A wheel axle leaves its gear housing through a lip seal that works in mud and grit. The seal needs something to run on that can be replaced without scrapping the axle.

Distances are from the outer face of the axle's ball bearing, outward.
- The axle is 24.97 mm thick here.
- The bearing's inner ring is 33.6 mm across. The outer ring, which stands still, begins just beyond and must not be touched.
- The wheel hub's end face sits at 10 mm. A nut clamps hub, sleeve and inner ring together.
- The seal, 35 x 47 x 7, fills 2 to 9 mm; its lip touches at 4.5 mm. It is already in the housing when the sleeve is pushed in from outside.
- The wheel turns at up to 210 rpm and pushes sideways with up to 840 N.
- 160 a year.

Grit under the lip wears a groove into soft steel, so the running face has to be hard. The sleeve must also pass the nut's clamp to the bearing without cracking. Case-hardened 16MnCr5 gives a hard skin on a tough core. The blank is turned, hardened, then ground in the bore and on the 35 mm outside.

It is 10 mm long, to fill the space between bearing and hub, with a 25 mm bore and a 5 mm wall.

The end toward the bearing is coned at 45 degrees, from 32 mm up to 35 mm over a length of 1.5 mm. This does two jobs. The cone opens the lip as the sleeve slides in, where a square edge would cut it. And a 32 mm face bears on the 33.6 mm inner ring alone. The lip then runs 3 mm beyond the cone, on the full diameter. Small chamfers in the bore help the sleeve onto the axle.

The part in CadQuery (millimetres):

```python
"""Seal sleeve."""

import cadquery as cq

NOSE_SEAL = (35, 47, 7)
LEAD_IN = 0.5
AXLE_D = 25
SLEEVE_L = 10
SLEEVE_NOSE = 32

r = NOSE_SEAL[0] / 2
bore_r = AXLE_D / 2

# The outline (radius, z), with a lead-in at each end of the bore
result = (
    cq.Workplane("XZ")
    .polyline(
        [
            (bore_r + LEAD_IN, 0),
            (SLEEVE_NOSE / 2, 0),
            (r, r - SLEEVE_NOSE / 2),
            (r, SLEEVE_L - LEAD_IN),
            (r - LEAD_IN, SLEEVE_L),
            (bore_r + LEAD_IN, SLEEVE_L),
            (bore_r, SLEEVE_L - LEAD_IN),
            (bore_r, LEAD_IN),
        ]
    )
    .close()
    .revolve(360, (0, 0, 0), (0, 1, 0))
)
```
